This frame stands across the cargo bay of a delivery drone and carries the hinges of its lifting nose door. Datum: y from the centre line, z from the floor.

- Fuselage skin outside: half width 212 at z 495, crown 750, keel 260; 1.2 thick above z 495, 1.5 below.
- Hinge brackets on the front face: M4 screws at y ±21 and ±33, z 737. Each passes 3 N m about y. The nose reaches 670 mm ahead and may sag 20 mm from this frame's twist.
- Tray rails: y 133 to 147, z 340 to 365, 150 N down each.
- Battery rails: y 124 to 135, z 683 to 691, 145 N down each.
- Keep clear: the sliding tray, between its rails from z 343 to 362; cargo ±130 from z 362 to 652; batteries ±120.5 from z 655 to 708.
- Two 3 mm floor stringers at y ±46, bearing at z 288.
- Seam strips at z 485 to 505.
- Battery lock: M3 at y -127, z 660 and 678. Cable hole: 8 mm at y 142, z 703.
- 60 a year.

The hinges decide the thickness. Their 3 N m a side twists the band over the opening, which runs about 96 mm from each bracket to the side of the frame and narrows on the way from 32 mm to 18. In 4 mm aluminium it turns about 0.024 rad, so the nose sags about 16 mm. In 2 mm it would be eight times as much.

The outline is flat and full of notches, so it is laser-cut from 6061-T6 sheet; the lock's two holes are drilled in a jig. An 18 mm band follows the skin, 1.35 mm under its outside for the upper skin and the glue. The opening narrows to ±123 above z 655, which leaves a ledge under each battery rail and still clears the batteries by 2.5 mm. Below z 340 the plate stays a web, with two 80 x 32 slots whose lower edges seat the stringers. The bracket holes are 5.4 mm, for clinch nuts, as nobody can hold a nut behind the frame once the bay is closed. They also decide the alloy: steel clinch nuts need a sheet of 80 HRB at most, and 6061-T6 has about 60. 7075-T6 is about 3% stiffer, but it has about 87 HRB, so the nuts would not grip and could spin under the brackets' screws.

CAD program (build123d, mm):

```python
"""Door frame, drawn flat: X is the brief's y, Y is its z, and Z runs forward from the rear face."""

import functools
import math
from build123d import *

SIDES = (1, -1)  # left, right
UP = (0, 0, 1)
CLEAR = {2.5: 2.9, 3: 3.4, 4: 4.5, 5: 5.5}  # ISO 273 clearance holes
WALL, BELLY_WALL = 1.2, 1.5
STRIP_T = 1
LAP = 10
BOND = 0.15  # glue line of methacrylate, which fills up to 1 mm; the fillet beside it is not drawn
ROOM = WALL + BOND  # from the outside of a skin to what is bonded in it
PAST, HULL_PAST = 1.5, 5  # a half body runs on past its parting by this much
LEAN = 0.035  # draft at a rim
HULL = [
    (-790, 100, 636, 378, 495, 2.2, 2.2), (-660, 134, 653, 326, 495, 2.3, 2.4), (-490, 174, 685, 283, 495, 2.6, 2.9),
    (-330, 197, 724, 266, 495, 2.9, 3.1), (-200, 207, 741, 261, 495, 3, 3.1), (0, 212, 746, 260, 495, 3, 3.1),
    (180, 212, 749, 260, 495, 3, 3.1), (260, 211, 752, 261, 495, 3, 3.1), (360, 206, 748, 263, 495, 3, 3.1),
    (450, 197, 734, 268, 482, 2.9, 3.1), (545, 185, 708, 276, 467, 2.7, 3.1), (670, 159, 657, 291, 447, 2.5, 3),
    (772, 125, 591, 311, 432, 2.3, 2.7), (844, 88, 524, 337, 420, 2.2, 2.4), (891, 49, 464, 368, 413, 2.1, 2.2),
    (912, 6, 412, 408, 410, 2, 2),
]
WATERLINE = HULL[0][4]
WING_BOLT_Y = (116, 133)
FRAME_BAND = 18
RAIL_LIP = 7
EAR_Y = (108, 151)
EAR_Z = (672, 690, 712)
EAR_FILLET = 15
FLOOR_SLOT_Y = 46
FLOOR_SLOT_Z = 304
FLOOR_SLOT = (80, 32)
CLINCH_SHANK = 5.4
DOOR_FRAME_X = 206
DOOR_FRAME_T = 4  # 6061-T6 sheet, as 7075-T6 is too hard for clinch nuts
HINGE_Z = 737
HINGE_Y = 60
ARM_T = 8
BRACKET_SCREWS = (22, 34)
RAIL_Y = 147
RAIL_Z = 340
RAIL_W = 14
RAIL_H = 25
CASSETTE_Z = 655
CASSETTE_LOCK = (228, -127, 669)
LOCK_BLOCK_BOLTS = 18
TOP_RAIL_Y = 124
TOP_RAIL_Z = 687
TOP_RAIL_W = 11
TOP_RAIL_H = 8
DECK_Z = 714
BUSH = (142, 703)
BUSH_D = 8


def row_at(rows, s):
    """The row at station s, on smooth curves that pass through the given rows and never overshoot them."""
    k = max(0, min(len(rows) - 2, sum(r[0] <= s for r in rows) - 1))
    step = rows[k + 1][0] - rows[k][0]
    t, out = (s - rows[k][0]) / step, []
    for i in range(1, len(rows[0])):
        rates = [(rows[j + 1][i] - rows[j][i]) / (rows[j + 1][0] - rows[j][0]) for j in (max(k - 1, 0), k, min(k + 1, len(rows) - 2))]
        p, q = (2 * a * b / (a + b) if a * b > 0 else 0 for a, b in zip(rates, rates[1:]))
        out.append((1 + 2 * t) * (1 - t) ** 2 * rows[k][i] + t * (1 - t) ** 2 * step * p + t * t * (3 - 2 * t) * rows[k + 1][i] + t * t * (t - 1) * step * q)
    return out


def rows_of(rows):
    return functools.cache(functools.partial(row_at, rows))


def oval(low, high, depth, mid, t, fullness=2, past=PAST):
    """Point t (0 to 1) of half an oval that runs from high over its depth to low."""
    c, s = math.cos(math.pi * t), math.sin(math.pi * t)
    r = (abs(c) ** fullness + abs(s) ** fullness) ** (-1 / fullness)
    rise = (depth + past) * s * r
    return mid + ((high - mid if c > 0 else mid - low) - LEAN * rise) * c * r, rise - past


def hull(side):
    section = rows_of(HULL)

    @functools.cache
    def point(x, t):
        half, crown, keel, mid, above, below = section(x)
        y, rise = oval(-half, half, crown - mid if side > 0 else mid - keel, 0, t, above if side > 0 else below, HULL_PAST)
        return Vector(x, side * y, mid + side * rise)
    point.thicker = (BELLY_WALL - WALL) * (side < 0)
    return point


def under(surface, s, t, depth):
    """The point of section s that lies depth under the surface."""
    here = surface(s, t)
    if not depth:
        return here
    along, around = surface(s + 0.2, t) - surface(s - 0.2, t), surface(s, min(t + 0.002, 1)) - surface(s, max(t - 0.002, 0))
    axis = Vector(*(float(abs(v - s) < 1e-9 and abs(w - 0.4) < 1e-9) for v, w in zip(here, along)))
    inward = axis.cross(around).normalized() * getattr(surface, "inward", 1)
    return here + inward * (depth + getattr(surface, "thicker", 0)) * min(math.hypot(1, along.dot(inward) / 0.4), 4)


def solve(rising, low, high):
    """Where a rising function passes zero."""
    for _ in range(22):
        mid = (low + high) / 2
        low, high = (low, mid) if rising(mid) > 0 else (mid, high)
    return low


def facing(plane, offset=0, way=1):
    return Plane(plane.origin + plane.z_dir * offset, plane.x_dir, plane.z_dir * way)


def plate(sketch, thickness, centred=False):
    with BuildPart() as part:
        extrude(sketch, thickness / 2 if centred else thickness, dir=UP, both=centred)
    return part.part


WATER = Plane.XY.offset(WATERLINE)
LEFT_SEAM = ((hull(1), 0), (hull(-1), 1))  # the two surfaces that meet, each with the t of its rim


def beside_seam(surface, rim, parting, s, lap, depth):
    """The point of section s that lies depth under the surface and lap from the parting plane."""
    way = math.copysign(1, (surface(s, 0.5) - parting.origin).dot(parting.z_dir))
    t = solve(lambda u: way * (under(surface, s, abs(rim - u), depth) - parting.origin).dot(parting.z_dir) - lap, 0, 0.4)
    return under(surface, s, abs(rim - t), depth)


def strip_y(x):
    return min(beside_seam(*half, WATER, x, LAP, ROOM + STRIP_T).Y for half in LEFT_SEAM)


def ring(plane, thickness, depth=ROOM, halves=(hull(1), hull(-1))):
    """The outline, on that plane, of a plate that lies depth under the skin."""
    def cut(surface, t, face):
        x = face.origin.X
        for _ in range(4):
            point = under(surface, x, t, depth)
            x -= (point - face.origin).dot(face.z_dir) / face.z_dir.X
        return Vector(*tuple(face.to_local_coords(point))[:2])

    centre = (cut(halves[0], 0.5, plane) + cut(halves[1], 0.5, plane)) / 2
    a, b = ([min((cut(half, 0.02 + 0.96 * k / 24, facing(plane, d)) for d in (0, thickness)), key=lambda p: (p - centre).length) for k in range(25)] for half in halves)
    face = Face(Wire([Edge.make_spline(a), Edge.make_line(a[-1], b[0]), Edge.make_spline(b), Edge.make_line(b[-1], a[0])]))
    return face if face.normal_at().Z > 0 else -face


def both_sides(ys, zs, mode=Mode.ADD):
    with Locations(*((side * (ys[0] + ys[1]) / 2, (zs[0] + zs[1]) / 2) for side in SIDES)):
        Rectangle(ys[1] - ys[0], zs[1] - zs[0], mode=mode)


def holes_at(points, d):
    with Locations(*points):
        Circle(d / 2, mode=Mode.SUBTRACT)


def strip_notches(x, thickness):
    both_sides((min(strip_y(x), strip_y(x + thickness)) - 0.1, 300), (WATERLINE - LAP - 0.3, WATERLINE + LAP + 0.3), Mode.SUBTRACT)


def rail_notches():
    both_sides((0, RAIL_Y + 0.15), (RAIL_Z - 0.1, RAIL_Z + RAIL_H + 0.15), Mode.SUBTRACT)


BRACKET_Y = HINGE_Y - ARM_T / 2 - 1
BRACKET_BOLTS = [(side * (BRACKET_Y - d), HINGE_Z) for side in SIDES for d in BRACKET_SCREWS]
LOCK_BOLTS = [(CASSETTE_LOCK[1], CASSETTE_LOCK[2] + side * LOCK_BLOCK_BOLTS / 2) for side in SIDES]
x = DOOR_FRAME_X
top_rail = True
crown = DECK_Z + 3
spar = None
top = None
holes = [(BRACKET_BOLTS, CLINCH_SHANK), ([BUSH], BUSH_D), (LOCK_BOLTS, CLEAR[3])]
thickness = DOOR_FRAME_T

plane, rail_low, rail_high = Plane.YZ.offset(x), TOP_RAIL_Z - TOP_RAIL_H / 2, TOP_RAIL_Z + TOP_RAIL_H / 2
outside = ring(plane, thickness)
with BuildSketch() as bay:
    add(ring(plane, thickness, ROOM + FRAME_BAND))
    both_sides((0, 300), (RAIL_Z, crown or 900), Mode.INTERSECT)
    both_sides((RAIL_Y - RAIL_W + 1, 300), (RAIL_Z, RAIL_Z + RAIL_H + RAIL_LIP), Mode.SUBTRACT)
    if top_rail:
        both_sides((TOP_RAIL_Y - 1, 300), (CASSETTE_Z if crown else rail_low - 8, 900), Mode.SUBTRACT)
with BuildSketch() as frame:
    add(outside)
    add(bay.sketch, mode=Mode.SUBTRACT)
    if spar or top:
        both_sides((0, 300), (top or EAR_Z[0], 900), Mode.SUBTRACT)
    for side in SIDES * bool(spar):
        ear = [(168, EAR_Z[0]), (EAR_Y[1], EAR_Z[1]), (EAR_Y[1], spar[1] + 9), (EAR_Y[0], spar[1] + 9), (EAR_Y[0], EAR_Z[2] + 12), (TOP_RAIL_Y - 1, EAR_Z[2]), (TOP_RAIL_Y - 1, EAR_Z[0]), (160, 650), (185, 610)]
        Polygon(*[(side * y, z) for y, z in ear][::side], align=None)
        fillet(frame.vertices().sort_by_distance((side * EAR_Y[1], EAR_Z[1]))[0], EAR_FILLET)
        holes_at([(side * y, spar[1]) for y in WING_BOLT_Y], CLEAR[5])
    rail_notches()
    if top_rail:
        both_sides((0, TOP_RAIL_Y + TOP_RAIL_W + 0.15), (rail_low - 0.1, rail_high + 0.15), Mode.SUBTRACT)
    with Locations(*((side * FLOOR_SLOT_Y, FLOOR_SLOT_Z) for side in SIDES)):
        SlotOverall(*FLOOR_SLOT, mode=Mode.SUBTRACT)
    strip_notches(x, thickness)
    for points, d in holes:
        holes_at(points, d)

result = plate(frame.sketch, thickness)
```
